Design the visible upper body of an underwater pool robot. Datum: floor level midway between the axles, x right, y rear, z up, in mm. It stands on four chassis posts at (±70, −140), z 198.5, and (±125.5, 69.5), z 177.5, screwed from above. The posts' tops are 7.6 across. Its lower edge follows the chassis' upper edge, which rises from z 117 at the nose to 172 at y 74 and falls to 169 at the tail. A basket 235 wide over its handles, reaching from y −129 to 46, lifts out through it. The tongue of the lid's latch, 62 wide, hooks under its front rim at y −140, z 205. Two foam trim floats, 14 wide and reaching from y −70 to 22, are pressed up under the rim at x ±128, each on pegs at y −50 and 2. Behind the basket a pump cover, x ±114, y 57 to 147, is screwed down at (±102.5, 72) and (±62, 134), z 241.5. Its bowl, 70.5 across, passes down at y 109, and a cable grommet needs a 26 hole at (85, 122). The carry handle turns on 13 mm stubs at y 72, z 243, between 38° and 92° from level. Its legs start at x ±119 and are 13 wide and 16 thick at the root. Lifting pulls each front cover screw with 85 N. Sun, chlorinated water; 20,000 a year.

The shell has to be a good-looking skin and also the link between handle and chassis. I mould it in ASA, which keeps its colour in the sun, with 3 mm outer walls. Every recess opens straight up or down, so the tool needs no slides.

A tray sunk to z 226 takes the pump cover. The front cover screws enter 9.4 mm bosses with 3.1 mm pilots: 85 N over 62 mm² is 1.4 MPa. A rib ties each boss to the tray's side wall below the stub.

The stubs drop into cradles that are open at the top, with 0.2 mm of room all round. The pockets outside them have slanted front and rear faces, which stop the handle at 92° and 38°.

The basket opening is 240 mm wide, with a ledge round it for the lid. The latch's pocket is closed except at the catch, so the pump draws little water past the filter there.

The part in FreeCAD (millimetres):

```python
"""Top shell."""

from math import radians, sin, tan
import FreeCAD as App
import Part
from FreeCAD import Vector

WALL = 2.5
DRAFT = 1
BOSS_D = 7.6
PILOT_D = 3.1
CLEAR_D = 4.3
TOWER_DRAFT = 0.7
WELL_D, WELL_BORE, SPIGOT = 12.4, 8.2, 2  # the screw wells that stand on the chassis posts
SLOPE = 0.25
BELT_LINE = (42, 173.5, 0.26, 0.03, 40)
RIM_LINE = (58, 258, SLOPE, 0.35, 35)
BELT = [(0, -177, 115), (168, -167, 118), (171, 42, 173.5), (165, 172, 169.5), (0, 175, 169.5)]
RIM = [(0, -158, 204), (135, -149, 206), (141, 58, 258), (137, 157, 223), (0, 162, 221.5)]
BLENDS = [(0.59, 0.41), (0.28, 0.2), (0.3, 0.5), (0.37, 0.63)]  # share of each edge that its two corners round off
SHELL_WALL = 3
SHELL_SCREWS = [(x * s, y, z) for x, y, z in ((70, -140, 201), (125.5, 69.5, 180)) for s in (-1, 1)]  # seats, under the lid and the handle's roots
TRIM_X = 128
TRIM_PEG_YS, TRIM_PEG_D, TRIM_PEG_L = (-50, 2), 4.4, 24
OPENING = (120, -131, 48)  # half width, front, rear
LEDGE_INSET, LEDGE_DROP, RIM_T = 7, 1.5, 4
LEDGE_SLOTS = [(48, -144), (88, -138)]
LID_REAR = 52
LATCH_FACE = -141
TONGUE_HALF = 31
TONGUE_T = 1.1
TONGUE_TIP = 5.5
DECK_HALF, DECK_FRONT, DECK_REAR, DECK_Z, DECK_FALL, TRAY_Z = 114.3, 57, 147, 261, 0.115, 226
DECK_SCREWS, DECK_SEAT_Z = [(s * x, y) for x, y in ((102.5, 72), (62, 134)) for s in (-1, 1)], 244
DECK_BOSS_D = 9.4
OUTLET_Z = 268
BOWL_OUT_R = 35.6
BOWL_DRAFT = 0.5
PIVOT_Y = 72
PIVOT_Z = 243
PIVOT_R = 6.5
ROOT_R = 8
HANDLE_DOWN = 38
HANDLE_UP = 92
HANDLE_INNER = 119
HANDLE_ROOT_W = 13
LEAD_X = 85
LEAD_Y = 122
GROMMET_D = 26
MOTOR_Y = 109
REACH = 260  # further than any piece


def slope(angle):
    return tan(radians(angle))


def peg(d, x, y, z0, z1, draft=DRAFT):
    """A round boss or hole at x, y: d across at z0, narrowing toward z1."""
    length = abs(z1 - z0)
    base = Vector(x, y, min(z0, z1))
    if not draft:
        return Part.makeCylinder(d / 2, length, base)
    radii = (d / 2, d / 2 - length * slope(draft))[:: 1 if z1 > z0 else -1]
    return Part.makeCone(*radii, length, base)


def pilot(d, x, y, mouth, floor):
    """A cored hole for a thread-forming screw: d across at its middle."""
    return peg(d + abs(floor - mouth) * slope(0.5), x, y, mouth, floor, 0.5)


def oblong(x0, x1, y0, y1, r, r_rear, z):
    """A rectangular outline at height z, with its front and rear corners rounded."""
    if not r:
        corners = [(x0, y0), (x1, y0), (x1, y1), (x0, y1), (x0, y0)]
        return Part.makePolygon([Vector(x, y, z) for x, y in corners])
    arcs = [
        Part.makeCircle(radius, Vector(x, y, z), Vector(0, 0, 1), start, start + 90)
        for radius, x, y, start in (
            (r, x0 + r, y0 + r, 180),
            (r, x1 - r, y0 + r, 270),
            (r_rear, x1 - r_rear, y1 - r_rear, 0),
            (r_rear, x0 + r_rear, y1 - r_rear, 90),
        )
    ]
    edges = []
    for k, arc in enumerate(arcs):
        ahead = arcs[(k + 1) % 4]
        edges += [arc, Part.makeLine(arc.valueAt(arc.LastParameter), ahead.valueAt(ahead.FirstParameter))]
    return Part.Wire(edges)


def grown(sides, by):
    x0, x1, y0, y1, r, r_rear = sides
    return (x0 - by, x1 + by, y0 - by, y1 + by, r and r + by, r_rear and r_rear + by)


def drawn(sides, z0, z1, draft=0):
    """The oblong at z0, drawn to z1; a positive draft narrows it on the way, a negative one widens it."""
    far = grown(sides, -abs(z1 - z0) * slope(draft))
    return Part.makeLoft([oblong(*sides, z0), oblong(*far, z1)], True, True)


def brick(x0, x1, y0, y1, z0, z1, draft=0, r=0):
    return drawn((x0, x1, y0, y1, r, r), z0, z1, draft)


def side_view(points):
    """A closed outline through points (y, z)."""
    return Part.makePolygon([Vector(0, y, z) for y, z in [*points, points[0]]])


def across(wire, x0=-REACH, x1=REACH):
    """A side view (y, z), drawn across the robot."""
    return Part.Face(wire).translated(Vector(x0, 0, 0)).extrude(Vector(x1 - x0, 0, 0))


def both_sides(*solids):
    return [*solids, *(s.mirror(Vector(0, 0, 0), Vector(1, 0, 0)) for s in solids)]


def bezier(*poles):
    curve = Part.BezierCurve()
    curve.setPoles(list(poles))
    return curve.toShape()


def height(y, line):
    apex_y, apex_z, rise, fall, blend = line
    d = y - apex_y
    return apex_z + (rise if d < 0 else -fall) * d - (rise + fall) * max(blend - abs(d), 0) ** 2 / (4 * blend)


def under(line, lift=0):
    """All that lies below a body line."""
    apex_y, apex_z, _, _, blend = line
    a, b, c, d = (Vector(0, y, height(y, line) + lift) for y in (-REACH, apex_y - blend, apex_y + blend, REACH))
    foot = Part.makePolygon([c, d, Vector(0, REACH, -100), Vector(0, -REACH, -100), a, b])
    return across(Part.Wire([bezier(b, Vector(0, apex_y, apex_z + lift), c), *foot.Edges]))


def below(z_of_y, lift=0):
    """All that lies below a plane that rises or falls to the rear."""
    return across(side_view([(-REACH, -100), (REACH, -100), *((y, z_of_y(y) + lift) for y in (REACH, -REACH))]))


def inset(corners, by, lift=0):
    return [(x and x - by, y + by * (1, 1, 0, -1, -1)[k], z + lift) for k, (x, y, z) in enumerate(corners)]


def contour(corners):
    """A closed outline round five corners and their mirror images, each corner blended."""
    loop = [Vector(*c) for c in corners] + [Vector(-x, y, z) for x, y, z in corners[3:0:-1]]
    shares = BLENDS + [b[::-1] for b in BLENDS[::-1]]
    edges = []
    for k, here in enumerate(loop):
        ahead = loop[(k + 1) % 8]
        leave, arrive = here + (ahead - here) * shares[k][0], ahead + (here - ahead) * shares[k][1]
        edges.append(bezier(here + (loop[k - 1] - here) * shares[k - 1][1], here, leave))
        if sum(shares[k]) < 0.99:
            edges.append(Part.makeLine(leave, arrive))
    return Part.Wire(edges)


def hull(lower, upper, z0, z1):
    """The ruled body through two outlines, from z0 to z1."""
    def level(z):
        return [(a[0] + (b[0] - a[0]) * t, a[1] + (b[1] - a[1]) * t, z) for a, b in zip(lower, upper) for t in [(z - a[2]) / (b[2] - a[2])]]
    return Part.makeLoft([contour(level(z0)), contour(level(z1))], True, True)


def slab(corners, z0, z1, lean=0):
    """An outline drawn upright from z0 to z1, leaning in by that much at the top."""
    return hull([(x, y, z0) for x, y, _ in corners], [(x, y, z1) for x, y, _ in inset(corners, lean)], z0, z1)


def rim_plane(y):
    return RIM_LINE[1] + SLOPE * (y - RIM_LINE[0])


def trim_top(y):
    return rim_plane(y) - RIM_T


def deck(y):
    return DECK_Z - DECK_FALL * (y - DECK_FRONT)


def screw_well(x, y, seat, top):
    """A tube that stands on a chassis post, so that its screw is driven from above."""
    return peg(WELL_D, x, y, seat - WALL - SPIGOT, top, -TOWER_DRAFT)


def well_bores(x, y, seat, top):
    return [
        peg(WELL_BORE, x, y, seat, top, -TOWER_DRAFT),
        peg(CLEAR_D, x, y, seat - WALL - 1, seat + 1, 0),
        peg(BOSS_D + 0.35, x, y, seat - WALL, seat - WALL - SPIGOT - 1, -5),
    ]


def tray(out=0):
    """Outline of the pump deck."""
    return (-DECK_HALF - out, DECK_HALF + out, DECK_FRONT - out, DECK_REAR + out, max(4 + out, 1), 36 + out)


def opening():
    half, front, rear = OPENING
    return (-half, half, front, rear, 40, 10)


def well(wall=0):
    """The pocket of the handle's right root: its front and rear faces are the handle's stops."""
    r = ROOT_R + 0.05 + wall
    def face_point(angle, side, z):
        a = radians(angle)
        return (PIVOT_Y + (z - PIVOT_Z) / tan(a) + side * r / sin(a), z)
    floor, top = PIVOT_Z - ROOT_R - 1 - wall, 275
    stops = side_view([face_point(HANDLE_UP, -1, floor), face_point(HANDLE_DOWN, 1, floor), face_point(HANDLE_DOWN, 1, top), face_point(HANDLE_UP, -1, top)])
    return across(stops).common(brick(HANDLE_INNER - 0.5 - wall, HANDLE_INNER + HANDLE_ROOT_W + 0.4 + wall, 40, 140, floor - 1, top + 1, -DRAFT))


CATCH_Y = LATCH_FACE + TONGUE_T + 0.2
CATCH_UNDER = rim_plane(CATCH_Y) - RIM_T


def latch_pocket(wall=0):
    """The tongue's pocket; it is open only at the catch, where the tongue covers it, so that the pump draws little water through it."""
    floor = CATCH_UNDER - TONGUE_TIP - 0.8 - wall
    return brick(-TONGUE_HALF - 2 - wall, TONGUE_HALF + 2 + wall, LATCH_FACE - 6.5 - wall, CATCH_Y + 10 * slope(3), CATCH_UNDER + 10, floor, 3)


def shell_room(part=1.0):
    """The room under the shell; with part 0.5 it reaches to the middle of the walls."""
    wall = SHELL_WALL * part
    room = hull(inset(BELT, wall), inset(RIM, wall), 105, 270).common(under(RIM_LINE, -RIM_T + (1 - part) * 2.5))
    room = room.cut(drawn(tray(WALL * part), TRAY_Z - WALL * part, 275, -DRAFT))
    return room.cut(both_sides(well(2 * part)))


def on_rim(edge):
    """Whether the edge belongs to the outline of the top."""
    start, middle, end = edge.discretize(3)
    if any(abs(p.z - height(p.y, RIM_LINE)) >= 0.01 for p in (start, middle, end)):
        return False
    return edge.Length < 200 and abs(start.y - end.y) > 1e-3 or abs(middle.y) > 140


shell = hull(BELT, RIM, 110, 265).common(under(RIM_LINE))
shell = shell.makeFillet(2, [e for e in shell.Edges if on_rim(e)])
shell = shell.cut(under(BELT_LINE))

# Ledge for the lid, the raised pump deck and the pillars in front of the handle
ledge = slab(inset(RIM, LEDGE_INSET), 190, 270, -1.5).common(brick(-200, 200, -200, LID_REAR + 0.7, 180, 280))
shell = shell.cut(ledge.cut(under(RIM_LINE, -LEDGE_DROP)))
shell = shell.fuse(drawn(tray(WALL + 0.6), TRAY_Z - 2, 265, 0.6).common(below(deck)))
shell = shell.fuse(both_sides(brick(DECK_HALF + 1, 131, 53, 56.5, 249, DECK_Z, DRAFT, 1.2)))
shell = shell.cut(shell_room())
shell = shell.cut(drawn(tray(), TRAY_Z, 275, -0.6))
shell = shell.cut(both_sides(well()))
shell = shell.cut(drawn(opening(), 190, 270, -0.6))
slots = [brick(x - 4.5, x + 4.5, y - 1, y + 1, 200, 220, -DRAFT, 0.8).cut(below(rim_plane, -LEDGE_DROP - 1)) for x, y in LEDGE_SLOTS]
shell = shell.cut(both_sides(*slots))

# Pocket for the latch, cradles for the handle's stubs, ways for pump bowl and lead
shell = shell.fuse(latch_pocket(1.8).common(below(rim_plane, 0.5 - RIM_T)))
shell = shell.cut(latch_pocket())
cradle_r = PIVOT_R + 0.2
front, rear = Vector(0, PIVOT_Y - cradle_r, PIVOT_Z), Vector(0, PIVOT_Y + cradle_r, PIVOT_Z)
cradle = Part.Wire([
    Part.Arc(front, Vector(0, PIVOT_Y, PIVOT_Z - cradle_r), rear).toShape(),
    *Part.makePolygon([rear, Vector(0, PIVOT_Y + PIVOT_R + 0.7, 270), Vector(0, PIVOT_Y - PIVOT_R - 0.7, 270), front]).Edges,
])
shell = shell.cut(both_sides(across(cradle, DECK_HALF - 1, HANDLE_INNER + 1)))
bowl_d = 2 * (BOWL_OUT_R - (OUTLET_Z - TRAY_Z) * slope(BOWL_DRAFT)) + 0.8
shell = shell.cut(peg(bowl_d, 0, MOTOR_Y, TRAY_Z - 4, TRAY_Z + 1, 0))
shell = shell.cut(peg(GROMMET_D, LEAD_X, LEAD_Y, TRAY_Z - 4, TRAY_Z + 1, 0))

# Wells for its own screws, pegs for the trim floats, and bosses for the pump cover, the front ones ribbed for the handle's pull
room = shell_room(0.5)
for x, y, seat in SHELL_SCREWS:
    shell = shell.fuse(screw_well(x, y, seat, PIVOT_Z).common(room))
    for bore in well_bores(x, y, seat, PIVOT_Z - 3):
        shell = shell.cut(bore)
shell = shell.fuse([peg(TRIM_PEG_D, x, y, trim_top(y) + 1, trim_top(y) - TRIM_PEG_L, 0.6) for y in TRIM_PEG_YS for x in (-TRIM_X, TRIM_X)])
shell = shell.fuse(both_sides(brick(DECK_SCREWS[1][0], DECK_HALF + 1, PIVOT_Y - 1.2, PIVOT_Y + 1.2, TRAY_Z - 1, PIVOT_Z - PIVOT_R - 0.6, DRAFT)))
shell = shell.fuse([peg(DECK_BOSS_D, x, y, DECK_SEAT_Z - WALL, TRAY_Z - 1, -DRAFT) for x, y in DECK_SCREWS])
shell = shell.cut([pilot(PILOT_D, x, y, DECK_SEAT_Z, TRAY_Z) for x, y in DECK_SCREWS])

result = shell.removeSplitter()
Part.show(result)
```
